A robot's wrist turns its tool from facing forward to facing down, and this is the piece that turns, between two cheeks 50 mm apart, on 10 mm pins fixed in it. From the pivot, an air cylinder's 20 mm wide yoke works an 8 mm crank pin 20 mm behind and 20 mm below, pushing with 754 N; the tool plate's back lies 28 mm in front on four M5 screws, ±17.5 mm across and ±11 mm in height; and two stop bolts with 10 mm heads wait above, one on the middle line 21 mm in front at 20 mm height, the other 17.5 mm to the side and 17 mm behind at 32 mm height, for 0° and 90°. The load is 5 kg centred 100 mm in front, lifted at up to 15 m/s² while facing forward; 300 a year.

Lifting loads the pivot with 5 x 24.8 x 0.1 = 12.4 N·m, and the cylinder answers with 754 N x 20 mm = 15.1 N·m, so the block stays on its stop.

It is milled from 6061, light at the end of a fast arm. Its width of 49.4 mm leaves 0.3 mm beside each cheek. A 20.4 mm fork, open to the rear, lets the yoke in and holds the crank pin on both sides. In front of the fork a 12 mm web joins the halves, and the first stop bolt lands on it. The tool plate's screws go into the solid halves.

The top face is 20 mm above the pivot and the back face 32 mm behind it. After a quarter turn the back face is uppermost and meets the second bolt. Profile and pin holes are milled in one set-up, so faces and pins agree. Both bores are reamed 0.03 mm under size to grip their pins.

CAD program (FreeCAD, mm):

```python
"""Flip block."""

import FreeCAD as App
import Part
from FreeCAD import Vector

X = Vector(1, 0, 0)
Y = Vector(0, 1, 0)


def grid(us, vs):
    return [(u, v) for u in us for v in vs]


def pair(half, middle=0):
    return (middle - half, middle + half)


PITCH = {3: 0.5, 4: 0.7, 5: 0.8, 6: 1, 8: 1.25, 10: 1.5, 12: 1.75}  # ISO metric coarse
TAP_DRILL = {3: 2.5, 4: 3.3, 5: 4.2, 6: 5, 8: 6.8, 10: 8.5, 12: 10.2}
DOWEL_PRESS = 0.03
LEAD_IN = 0.5
CYLINDER_W = 50
CRANK = 20
PIVOT_PIN = 10
CRANK_PIN = 8
FLIP_TOP, FLIP_BACK = 20, CRANK + 12  # the flip block's faces that meet the stops
YOKE_W = 20
TOOL_FACE = 40
TOOL_PLATE = (80, 48, 12)
TOOL_PLATE_SCREWS = grid(pair(17.5), pair(11))


def prism(corners, start, end):
    """Extrudes an outline along x. A corner is (y, z), or (y, z, radius)."""
    points = [Vector(start, c[0], c[1]) for c in corners]
    face = Part.Face(Part.makePolygon(points + points[:1]))
    shape = face.extrude(X * (end - start))
    for y, z, radius in [c for c in corners if len(c) == 3]:
        middle = Vector((start + end) / 2, y, z)
        edges = [e for e in shape.Edges if e.CenterOfMass.distanceToPoint(middle) < 0.001]
        shape = shape.makeFillet(radius, edges)
    return shape


def on(axis, level, points):
    """Points (u, v) on the plane at that level of an axis."""
    return [Vector(*{"x": (level, u, v), "y": (u, level, v), "z": (u, v, level)}[axis]) for u, v in points]


def drill(shape, points, way, d, depth):
    return shape.cut([Part.makeCylinder(d / 2, depth, p, way) for p in points])


def lead_in(shape, points, way, d):
    return shape.cut([Part.makeCone(d / 2 + LEAD_IN, d / 2, LEAD_IN, p, way) for p in points])


def ream(shape, points, way, d, depth, both=False):
    """Fitting holes, with a lead-in at the mouth or at both ends."""
    shape = drill(shape, points, way, d, depth)
    shape = lead_in(shape, points, way, d)
    if both:
        shape = lead_in(shape, [p + way * depth for p in points], way * -1, d)
    return shape


def tap(shape, points, way, m, depth):
    """Blind tapped holes: the drill goes three pitches deeper than the thread."""
    shape = drill(shape, points, way, m, depth)
    return drill(shape, points, way, TAP_DRILL[m], depth + 3 * PITCH[m])


FLIP_FACE, FLIP_W = TOOL_PLATE[2] - TOOL_FACE, CYLINDER_W - 0.6


def make_flip_block():
    """About its pivot, with its front toward -y; the yoke pushes and pulls the crank pin in its fork."""
    part = prism([(FLIP_FACE, FLIP_TOP), (10, FLIP_TOP, 10), (FLIP_BACK, -10, 10), (FLIP_BACK, -FLIP_BACK, 11), (8, -FLIP_BACK, 8), (-4, -FLIP_TOP, 8), (FLIP_FACE, -FLIP_TOP)], *pair(FLIP_W / 2))
    fork_w, fork_y = YOKE_W + 0.4, FLIP_FACE + 12
    part = part.cut(Part.makeBox(fork_w, 40 - fork_y, 80, Vector(-fork_w / 2, fork_y, -40)))
    part = ream(part, on("x", -FLIP_W / 2, [(0, 0)]), X, PIVOT_PIN - DOWEL_PRESS, FLIP_W, both=True)
    part = ream(part, on("x", -FLIP_W / 2, [(CRANK, -CRANK)]), X, CRANK_PIN - DOWEL_PRESS, FLIP_W, both=True)
    part = tap(part, on("y", FLIP_FACE, TOOL_PLATE_SCREWS), Y, 5, 12)
    return part.removeSplitter()


result = make_flip_block()
Part.show(result)
```
